Tooling bolts to this part, which rides on two ball cassettes and is pulled by a cylinder's driver. Datum: bore axis, x towards the driver, z up, y along the stroke.

- Cassettes: tops at z 32, ball rows at x ±13.5, z 27. Bodies are 76 mm long and reach x ±24.9 and down to z 22.9; their upper outer edges have a 2.2 mm bevel at 45 degrees. Six M3 screws each at x ±17.75, 13 mm pitch. The back one has 3 mm dowels at y ±26; the front one must be pushed towards the rail to set preload.
- Rail top at z 31.5, barrel side at x 21.
- Driver tongue: 54 mm long, x 24 to 35, top at z 21.5. Below it the driver is a block 105 mm long, x 21.8 to 35, top at z 8. Two M8 × 16 set screws clamp the tongue through pads 8.5 mm long at x 29, z 17.5.
- Table: eight M5 threads, rows 12.5 mm apart, 25 mm pitch, with a 15 mm centring recess. Along each side, at x ±19.25, a T-slot for M3 square nuts. Each end has an M5 thread for a shock absorber's stop.

It carries 1,500 N at the table, down or sideways. Highest point z 45. 4,000 a year.

The part is a plate with one skirt, the same section all along, so it is extruded in 6061-T6. Table and cassette seat have stock and are milled, which makes them flat and parallel.

The plate is 8 mm thick. A side load of 1,500 N at the ball row bends it with 13.5 N m. Above each cassette a T-slot and holes leave at least 51 × 4.6 mm, so about 75 MPa.

The skirt hangs on the driver's side only, 2 mm off the barrel. A 55 mm notch drops over the tongue, and the M8 threads come in from the end faces, so play is taken up from outside. At 105 mm long there is room for screws and pads.

For the back cassette one dowel gets a round hole and the other a slot along the stroke, which takes up the scatter in their distance. The front one has 0.6 mm of room beside it. An M5 screw through the 45 degree bevel pushes it towards the rail.

The model, in CadQuery:

```python
"""Carriage."""

import math
import cadquery as cq

M3 = (3, 0.5, 2.5)
M5 = (5, 0.8, 4.2)
M8 = (8, 1.25, 6.8)
POINT = 140  # drill point angle
BALL_X = 13.5
CARRIAGE_L = 105
END = CARRIAGE_L / 2
FRONT = 35  # outer face of driver and carriage
TONGUE_L = 54
TONGUE_TOP = 21.5
BACK, TABLE, UNDER, BEVEL = -25, 40, 32, 8
SKIRT_X, SKIRT_Z, SKIRT_BEVEL, LEDGE_Z, NEST_X = 23, 9, 2.5, 22.5, 25.5
SEAT_TO, SEAT_RELIEF = SKIRT_X - 0.6, 0.6  # the cassettes' milled seat runs out in a relief
NOTCH_L, NOTCH_TOP = TONGUE_L + 1, TONGUE_TOP + 1
TEE_X, TEE_NECK, TEE_LIP, TEE_W, TEE_H = 19.25, 3.2, 1.2, 6.2, 2.2  # for DIN 562 M3 square nuts
TABLE_HOLES = [(x, y) for x in (-6.25, 6.25) for y in (-37.5, -12.5, 12.5, 37.5)]
CENTRING_D, CENTRING_DEEP = 15, 2
STOP_Z, STOP_THREAD = (TABLE + UNDER) / 2, 8  # M5 in each end, for a shock absorber's stop
COUPLING_X, COUPLING_Z, COUPLING_THREAD, COUPLING_SINK = 29, 17.5, 20, 10
PRELOAD_AT, PRELOAD_WAY = (FRONT - BEVEL / 2, 0, TABLE - BEVEL / 2), (1, 0, 1)  # sets the front cassette before its screws are tightened
PRELOAD_DEEP = 11
PRELOAD_SINK_D = 7.5
PRELOAD_SINK = 2
TURN_R = 4.25
CASSETTE_SCREWS = [13 * (k - 2.5) for k in range(6)]
CASSETTE_DOWELS = (-26, 26)
DOWEL_HOLE_D, DOWEL_SLOT_W, DOWEL_SLOT_L = 3.03, 3.05, 4  # in the carriage, before anodising


def turned(profile):
    """A solid of revolution about Z from (radius, z) corners."""
    return cq.Workplane("XZ").polyline(profile).close().revolve(360, (0, 0), (0, 1))


def tip(d):
    """Height of a drill's point."""
    return d / 2 / math.tan(math.radians(POINT / 2))


def pilot_depth(thread, depth):
    return depth + 2 * thread[1]


def tapped(thread, depth, sink=None, pilot=None):
    """A countersunk, tapped hole down from z = 0."""
    major, _, drill = thread
    sink, pilot = sink or major + 0.6, pilot or pilot_depth(thread, depth)
    return turned([(0, 0), (sink / 2, 0), (major / 2, (major - sink) / 2), (major / 2, -depth),
                   (drill / 2, -depth), (drill / 2, -pilot), (0, -pilot - tip(drill))])


def carriage_bar():
    bar = (
        cq.Workplane("XZ")
        .polyline([(BACK, TABLE), (BACK, UNDER), (SEAT_TO, UNDER), (SEAT_TO + SEAT_RELIEF, UNDER + SEAT_RELIEF), (NEST_X, UNDER + SEAT_RELIEF),
                   (NEST_X, LEDGE_Z), (SKIRT_X, LEDGE_Z), (SKIRT_X, SKIRT_Z + SKIRT_BEVEL), (SKIRT_X + SKIRT_BEVEL, SKIRT_Z),
                   (FRONT, SKIRT_Z), (FRONT, TABLE - BEVEL), (FRONT - BEVEL, TABLE)])
        .close()
        .extrude(END, both=True)
    )
    bar = bar.edges("|Y and >X").edges(">Z").fillet(2)
    bar = bar.edges("|Y and <Z").fillet(0.4)
    neck = cq.Workplane(origin=(0, 0, TABLE)).box(TEE_NECK, CARRIAGE_L, 2 * TEE_LIP)
    tee = (
        cq.Workplane(origin=(0, 0, TABLE - TEE_LIP - TEE_H / 2))
        .box(TEE_W, CARRIAGE_L, TEE_H)
        .edges("|Y")
        .fillet(0.4)
        .union(neck)
    )
    return bar.cut(tee.translate((TEE_X, 0, 0))).cut(tee.translate((-TEE_X, 0, 0)))


row, through = BALL_X + TURN_R, TABLE - TEE_LIP - TEE_H / 2 - UNDER
notch = cq.Workplane(origin=(COUPLING_X, 0, 0)).box(FRONT, NOTCH_L, NOTCH_TOP, centered=(True, True, False))
carriage = (
    carriage_bar()
    .cut(notch)
    .copyWorkplane(cq.Workplane(origin=(0, 0, TABLE)))
    .hole(CENTRING_D, CENTRING_DEEP)
    .pushPoints(TABLE_HOLES)
    .cskHole(M5[0], M5[0] + 0.6, 90)
)

coupling = tapped(M8, COUPLING_THREAD, sink=COUPLING_SINK, pilot=END - NOTCH_L / 2 + 1)
stop = tapped(M5, STOP_THREAD)
for way in (1, -1):
    for tool, x, z in ((coupling, COUPLING_X, COUPLING_Z), (stop, 0, STOP_Z)):
        carriage = carriage.cut(tool.rotate((0, 0, 0), (1, 0, 0), -90 * way).translate((x, way * END, z)))

carriage = (
    carriage
    .copyWorkplane(cq.Workplane(cq.Plane(origin=PRELOAD_AT, xDir=(0, 1, 0), normal=PRELOAD_WAY)))
    .cboreHole(M5[0], PRELOAD_SINK_D, PRELOAD_SINK, PRELOAD_DEEP)
)

# Cassette screws and dowels
under = cq.Workplane(origin=(0, 0, UNDER))
screws = under.pushPoints([(x, y) for x in (row, -row) for y in CASSETTE_SCREWS]).circle(M3[0] / 2).extrude(through)
carriage = carriage.cut(screws)
# Only the back cassette is dowelled; the front one shifts 0.2 each way on its screws until they are tightened.
dowel_hole = (
    cq.Workplane(origin=(0, 0, UNDER))
    .pushPoints([(-row, CASSETTE_DOWELS[0])])
    .circle(DOWEL_HOLE_D / 2)
    .extrude(through)
)
dowel_slot = (
    cq.Workplane(origin=(0, 0, UNDER))
    .pushPoints([(-row, CASSETTE_DOWELS[1])])  # the slot takes up the scatter of the dowels' distance
    .slot2D(DOWEL_SLOT_L, DOWEL_SLOT_W, 90)
    .extrude(through)
)
carriage = carriage.cut(dowel_hole).cut(dowel_slot)

result = carriage
```
